Two leads, each 3.6 mm thick, leave the drive board of a robot joint. They must be held so that their plugs feel no pull or twist. Datum: the joint's axis and the board's upper face; angles from the housing's neck.

- Supports: two spacers, 15 mm high, at radius 52 mm, at 45° and 250°, each with an M3 thread under it.
- A hub Ø28 mm turns on the axis, up to 11.3 mm above the board. Lead one comes from sockets at about 275° and goes down its 17 mm bore, where it twists a full turn each way.
- Lead two comes from sockets near 80° and leaves through the neck, passing a motor socket 19 mm wide at radius 49 mm, 0°.
- Cable ties must not slide off.
- Yearly need: 400.

The first lead has to enter the bore near the axis, so the part crosses the axis, 3.7 mm above the turning hub. It is a thin crooked bar from one spacer to the other. There it narrows to 3 mm: a lead tied to its side then runs 1.5 + 1.8 = 3.3 mm off centre, well inside the bore's 8.5 mm radius.

From the 45° spacer a tongue 17 mm long and 3 mm wide points toward the neck, beside the motor socket, for the second lead. Its end swells to 4.2 mm to stop the tie. Elsewhere the bar is 5 mm wide, with 7 mm eyes for the M3 screws.

Ties and leads weigh almost nothing, so 2 mm of 5052 sheet is enough. It is laser cut flat, then tumbled until no edge is sharp, since the leads lie against its edges.

The model, in FreeCAD:

```python
"""Large lead bridge. The axle's lead is tied along its waist, which holds it clear of the turning hub, and the neck's lead along its tongue.

Drawn from its own underside, z = 0, which lies 15 above the board's upper face; Z is the joint's axis, and X points to the neck."""

import math
import FreeCAD as App
import Part
from FreeCAD import Vector

CLEARANCE = {2.5: 2.9, 3: 3.4, 4: 4.5, 5: 5.5, 6: 6.6, 8: 9, 10: 11}
BOARD_SCREW = 3
BRIDGE, BRIDGE_WIDTH, BRIDGE_WAIST, BRIDGE_EYE_R, BRIDGE_POSTS = 2, 5, 3, 3.5, (250, 45)  # the leads are tied to it
WAIST_ANGLE = 275
TONGUE = 17


class Module:
    """One size of joint. Z runs along its axis toward the cap, X along its neck; the origin is where the two cross."""

    def __init__(self, wall, stator_r, board_flat, plug_r, motor_plug):
        self.board_flat = board_flat
        self.plug_r = plug_r
        self.motor_plug = motor_plug
        self.sleeve_r = stator_r + wall
        self.post_circle_r = self.sleeve_r - 2.5


LARGE = Module(
    wall=4.5,
    stator_r=50,
    board_flat=55, plug_r=38, motor_plug=19)


def polar(radius, angle, z=0):
    return Vector(radius * math.cos(math.radians(angle)), radius * math.sin(math.radians(angle)), z)


def bar(start, end, width):
    along = (end - start).normalize() * (width / 2)
    side = Vector(-along.y, along.x, 0)
    outline = Part.Wire([
        Part.LineSegment(start - side, end - side).toShape(),
        Part.Arc(end - side, end + along, end + side).toShape(),
        Part.LineSegment(end + side, start + side).toShape(),
        Part.Arc(start + side, start - along, start - side).toShape(),
    ])
    return Part.Face(outline).extrude(Vector(0, 0, BRIDGE))


def bridge_waist(s):
    """From the side of the axle's sockets to the joint's axis."""
    return polar(0.6 * s.plug_r, WAIST_ANGLE), Vector()


def bridge_tongue(s):
    """From the second post toward the neck, beside the motor's plug."""
    post = polar(s.post_circle_r, BRIDGE_POSTS[1])
    return post, post + (Vector(s.board_flat, s.motor_plug / 2 + 6, 0) - post).normalize() * TONGUE


s = LARGE

posts, (knee, centre), (_, tip) = [polar(s.post_circle_r, angle) for angle in BRIDGE_POSTS], bridge_waist(s), bridge_tongue(s)

parts = []
for start, end in ((posts[0], knee), (posts[1] * 0.3, posts[1])):
    parts.append(bar(start, end, BRIDGE_WIDTH))
for start, end in ((knee, centre), (centre, posts[1]), (posts[1], tip)):
    parts.append(bar(start, end, BRIDGE_WAIST))
parts.append(Part.makeCylinder(BRIDGE_WAIST / 2 + 0.6, BRIDGE, tip))
for post in posts:
    parts.append(Part.makeCylinder(BRIDGE_EYE_R, BRIDGE, post))
bridge = parts[0].multiFuse(parts[1:])

for post in posts:
    bridge = bridge.cut(Part.makeCylinder(CLEARANCE[BOARD_SCREW] / 2, BRIDGE + 2, post - Vector(0, 0, 1)))

result = bridge.removeSplitter()
Part.show(result)
```
